- Blocks all three drawers of a filing pedestal at once. It moves up and down in an upright's groove, 25 wide and 3.4 deep.
- Datum: the upright's top end, groove centre, at its face.
- Slides close the groove, centred 120, 276 and 448 down.
- Drawer strikers: front edges 6.8 ahead, tops 81, 238 and 409 down, reaching to 5.1 from the upright's face. Ramps behind them rise 0.3 higher and must be able to push the bar up.
- Crank pin: 4 across, turning at radius 7 about an axis 18 up and 4.1 inward; it spans 36.5 to 46.5 ahead and can only lift.
- A rail lies 31.2 up, from 33 ahead backward.
- Load: 220 N forward from one striker.
- Dry office; 20,000 a year.

Since the pin can only lift, weight must lower the bar, and a ramp can then push it up freely. Mild steel strip 2.66 × 24 gives about 0.25 kg and runs loosely in the groove. It reaches behind the lowest slide, so all three keep it in.

Three dogs, 16 high, are bent inward from the front edge, 2.5 ahead of the strikers. Lowered 13.3, they overlap the strikers by 5.9; raised, they clear the ramps by 7. At a dog's tip 220 N × 12 / 18.9 gives 140 MPa, against a yield of 235. Round-ended reliefs keep the bends from tearing.

At the top a neck leads forward to a bent head over the pin. A shoulder lands on the upright's end, so the lowered bar hangs there, 0.5 clear of the pin. The top is stepped down 0.6 under the rail. A progressive die makes it, and zinc plating keeps it sliding where paint would rub.

The part in CadQuery (millimetres):

```python
"""Lock bar, drawn raised. Z is up, -Y ahead and -X inward. The origin is the middle of the bar's lower end,
462.5 below the brief's datum and 1.7 outward of it."""

from math import cos, radians
import cadquery as cq

TF = 0.91  # 20 gauge: fronts, middle and rear rails, uprights
GAP = 0.5  # room between flanges
H = 684
LIFT = 2  # case above the floor with the glides screwed right in
TOP = LIFT + H
FASCIA_H = 31
BASE_TOP = 24.5
BOX_H, FILE_H, FRONT_GAP, FILE_Z = 153, 312, 3.5, 27
BOX_SIDE = 111
FILE_SIDE = 255
STRIKER_DROP = 40
BOX_ZS = [FILE_Z + FILE_H + FRONT_GAP + i * (BOX_H + FRONT_GAP) for i in (1, 0)]
DRAWERS = [(BOX_ZS[0], BOX_H, BOX_SIDE), (BOX_ZS[1], BOX_H, BOX_SIDE), (FILE_Z, FILE_H, FILE_SIDE)]
RIMS = [z + TF + side for z, _, side in DRAWERS]
SLIDE_Y = 10
CASE_HOLES = (67, 451)
CASE_SCREW_YS = [SLIDE_Y + y for y in CASE_HOLES]
UPRIGHT_W = 54
UPRIGHT_H = 628
UPRIGHT_HOLE = 19
UPRIGHT_YS = (CASE_SCREW_YS[0] - UPRIGHT_HOLE, CASE_SCREW_YS[1] + UPRIGHT_HOLE)
UPRIGHT_Y = UPRIGHT_YS[0]
LOCK_Z = TOP - FASCIA_H / 2
CRANK_R = 7
PIN_D = 4
PAST_CENTRE = 10  # unlocked, the bar's weight holds the crank against the lock's stop
THROW = 2 * CRANK_R * cos(radians(PAST_CENTRE))
BAR_T = 2.66
BAR_W = 24
BAR_R = 2.2
BAR_Z = 190
DOG_H = 16
DOG_REACH = 12
DOG_BITE = 5.5
RELIEF = 4
HEAD_Y = 17
HEAD_H = 4
HEAD_REACH = 18
HEAD_RISE = 0.6
HEAD_Z, STROKE = LOCK_Z + (THROW + PIN_D) / 2, THROW - GAP  # locked, the bar hangs on the upright, clear of the pin


def folded(z, start, end, reach, t, length, r):
    """Sheet bent along a centre line from (0, start) by (0, end) to (-reach, end), reaching equally above and below z."""
    bend_x, bend_y = -(r + t / 2), end + r + t / 2
    return (
        cq.Workplane("XY", origin=(0, 0, z))
        .moveTo(t / 2, start)
        .lineTo(t / 2, bend_y)
        .tangentArcPoint((bend_x, end - t / 2), relative=False)
        .lineTo(-reach, end - t / 2)
        .lineTo(-reach, end + t / 2)
        .lineTo(bend_x, end + t / 2)
        .tangentArcPoint((-t / 2, bend_y), relative=False)
        .lineTo(-t / 2, start)
        .close()
        .extrude(length / 2, both=True)
    )


# It lies in the right front upright's groove, where the three slides shut it in. The crank pin lifts it by its head and
# its weight lowers it, so that it gives way to the ramp of a drawer that is shut after locking
dog, head = (BAR_T - BAR_W) / 2, HEAD_Y - UPRIGHT_Y + BAR_T / 2
top, seat = HEAD_Z + HEAD_H - BAR_Z, BASE_TOP + UPRIGHT_H + STROKE - BAR_Z
neck, shoulder, crown = head + BAR_R + BAR_T, -UPRIGHT_W / 2 - RELIEF, top - HEAD_RISE
bar = cq.Workplane("XY").box(BAR_T, BAR_W, crown, centered=(True, True, False))

# the shoulder that comes down on the upright; its top is stepped down under the front rail
bar = bar.union(
    cq.Workplane("YZ")
    .polyline([(neck, top), (neck, top - HEAD_H), (shoulder, seat), (0, seat), (0, crown), (neck + 2 * HEAD_RISE, crown)])
    .close()
    .extrude(BAR_T / 2, both=True)
)

for rim in RIMS:  # dogs
    z = rim - STRIKER_DROP - DOG_BITE + STROKE + DOG_H / 2 - BAR_Z
    # room for the bend, between round-ended reliefs
    room = (
        cq.Workplane("YZ")
        .center(-BAR_W / 2, z)
        .rect(2 * (BAR_R + BAR_T), DOG_H + RELIEF)
        .extrude(BAR_T, both=True)
        .pushPoints([(0, -(DOG_H + RELIEF) / 2), (0, (DOG_H + RELIEF) / 2)])
        .slot2D(2 * (BAR_R + 2 * BAR_T), RELIEF)
        .extrude(BAR_T, both=True)
    )
    bar = bar.cut(room).union(folded(z, 0, dog, DOG_REACH, BAR_T, DOG_H, BAR_R))

bar = bar.union(folded(top - HEAD_H / 2, neck, head, HEAD_REACH, BAR_T, HEAD_H, BAR_R))

result = bar
```
